The glass faces of a mobile whiteboard end at an open, tape-filled gap along each side, and a slim bar has to cover that gap, guard the glass from walls and door frames, and serve as the grip for pushing. It lies on the outer side of a 25 mm tube tapped M3 at 0, ±400 and ±800 mm from mid-height; the glass surfaces are 19 mm either side of the tube's centre plane, the frame is 1,747 mm high, and another bar caps the upper end. Panel thickness may not exceed 50 mm, no heat may be used near the glass, and 4,000 bars are needed a year.

A knock should land on metal, so the bar has to stand proud of both glass surfaces. S235 flat bar, 40 mm wide, reaches 20 mm each side of centre: 1 mm beyond the glass and well inside the 50 mm limit.

The bar is sawn to 1,746 mm, leaving 0.5 mm of play under the capping bar. Its long edges have 0.5 mm radii for the hands.

Screws avoid heat near the glass and let the bar come off when a pane is changed. Five 3.4 mm holes match the tube's threads. Their 6.8 mm, 90° countersinks sink the heads flush and leave a 1.3 mm land in the 3 mm thickness, so a head does not pull through a knife edge. The bar is drilled in a jig and powder-coated black before fitting.

CAD program (CadQuery, mm):

```python
"""Side edge, drawn lying down: its height runs along x with mid-height at x = 0, and the face on the tube is z = 0."""

import cadquery as cq

PANEL_H = 1750
EDGE_W, EDGE_T, EDGE_R, EDGE_PLAY = 40, 3, 0.5, 0.5  # black flat bars that guard the glass, screwed on after glazing
EDGE_HOLE = 3.4
EDGE_PITCH = 400
EDGE_SINK = 6.8
FRAME_H = PANEL_H - EDGE_T
SIDE_L = FRAME_H - 2 * EDGE_PLAY
SIDE_XS = [k * EDGE_PITCH for k in range(-2, 3)]

result = (
    cq.Workplane("XY")
    .box(SIDE_L, EDGE_W, EDGE_T, centered=(True, True, False))
    .edges("|X")
    .fillet(EDGE_R)
    .faces(">Z")
    .workplane(origin=(0, 0, EDGE_T))
    .pushPoints([(x, 0) for x in SIDE_XS])
    .cskHole(EDGE_HOLE, EDGE_SINK, 90)
)
```
